At the foot of each vertical arm of a two-arm robot, a block carries whatever hand is fitted: plates against both of its sides, or one plate against one side. The arm above is 40 mm square; from its centre line, four M5 x 45 screws go up into it at x and y = ±14 mm, through a 15 mm spacer and into threads 17 mm deep. The hand's plates are 40 mm apart and take M5 screws at x = ±23 mm, 10 mm below the block's top. Hoses 11 mm thick in all come down the centre and must turn aside by about 19 mm along x before they leave, since a cylinder hangs below. If the sideways travel runs into its end stop, the hand puts 70 N m on the joint, tipping it toward one plate. 600 are needed a year.

Screws cross here in two directions with a hose duct between them, so the block is mostly a matter of fitting holes past each other. It measures 60 x 40 x 20 mm, milled from 6061.

Under 70 N m it tips about one long edge, 34 mm from the far pair of screws: 70 / 0.034 / 2 = 1.0 kN for each M5, which is acceptable. Their heads are sunk 5.5 mm from below, so nothing stands in the hoses' way, and 15.5 mm of thread remains for the arm.

The duct is a slot 14 mm wide, from the centre to 19 mm along x, right through. It lets the hoses step sideways within the block's height. The side threads stop at 9.5 mm, so that even their drilled ends stay 2 mm clear of the slot. Both sides are tapped, so one block serves either kind of hand. It is painted.

CAD program (build123d, mm):

```python
"""Connecting block."""

from build123d import *

PX = (1, 0, 0)
PY = (0, 1, 0)
MY = (0, -1, 0)
UP = (0, 0, 1)
DOWN = (0, 0, -1)
SIDES = (-1, 1)
PITCH = {3: 0.5, 4: 0.7, 5: 0.8, 6: 1.0, 8: 1.25, 10: 1.5}
CLEAR = {3: 3.4, 4: 4.5, 5: 5.5, 6: 6.6, 8: 9, 10: 11, 12: 13.5}
SINK = {4: (8, 4.5), 5: (9.5, 5.5), 6: (11, 6.5), 8: (15, 9)}
ARM = 40
ARM_PORTS = [(14 * s, 14 * t) for s in SIDES for t in SIDES]
LOOM_HOLE = 14
HEAD_BLOCK_T, HEAD_BLOCK_X, HEAD_SCREW_XS, HEAD_SLOT_X = 20, 30, (-23, 23), 19


def at(point, way=UP, x=None):
    return Location(Plane(point, x_dir=x or (PY if way[0] else PX), z_dir=way))


def outline(corners, plane=Plane.XY):
    """A sketch through corners (a, b) or (a, b, radius)."""
    turning = sum(p[0] * q[1] - q[0] * p[1] for p, q in zip(corners, corners[1:] + corners[:1]))
    corners = corners if turning > 0 else corners[::-1]
    with BuildSketch() as sketch:
        Polygon(*[c[:2] for c in corners], align=None)
        for a, b, radius in (c for c in corners if len(c) > 2):
            fillet(sketch.vertices().sort_by_distance((a, b, 0))[0], radius)
    return plane * sketch.sketch


def rectangle(a0, a1, b0, b1, radius=0, plane=Plane.XY):
    return outline([(a, b, radius) if radius else (a, b) for a, b in ((a0, b0), (a1, b0), (a1, b1), (a0, b1))], plane)


def hole(points, way, d, depth):
    """Holes into a face that looks toward way."""
    with Locations(*[at(p, way) for p in points]):
        Cylinder(d / 2, depth, align=(Align.CENTER, Align.CENTER, Align.MAX), mode=Mode.SUBTRACT)


def blind_thread(points, way, m, depth):
    hole(points, way, m, depth)
    hole(points, way, round(m - PITCH[m], 1), depth + 2 * PITCH[m])


def counterbore(points, way, m, through, depth=None):
    hole(points, way, CLEAR[m], through)
    hole(points, way, SINK[m][0], depth or SINK[m][1])


def level(points, z):
    return [(x, y, z) for x, y in points]


half = ARM / 2
with BuildPart() as part:
    extrude(rectangle(-HEAD_BLOCK_X, HEAD_BLOCK_X, -half, half, 1), HEAD_BLOCK_T)
    with BuildSketch(), Locations((HEAD_SLOT_X / 2, 0)):  # the hoses step aside in it
        SlotCenterToCenter(HEAD_SLOT_X, LOOM_HOLE)
    extrude(amount=HEAD_BLOCK_T, mode=Mode.SUBTRACT)
    counterbore(level(ARM_PORTS, 0), DOWN, 5, HEAD_BLOCK_T)
    for s, way in zip(SIDES, (MY, PY)):
        blind_thread([(x, half * s, HEAD_BLOCK_T / 2) for x in HEAD_SCREW_XS], way, 5, 9.5)

result = part.part
```
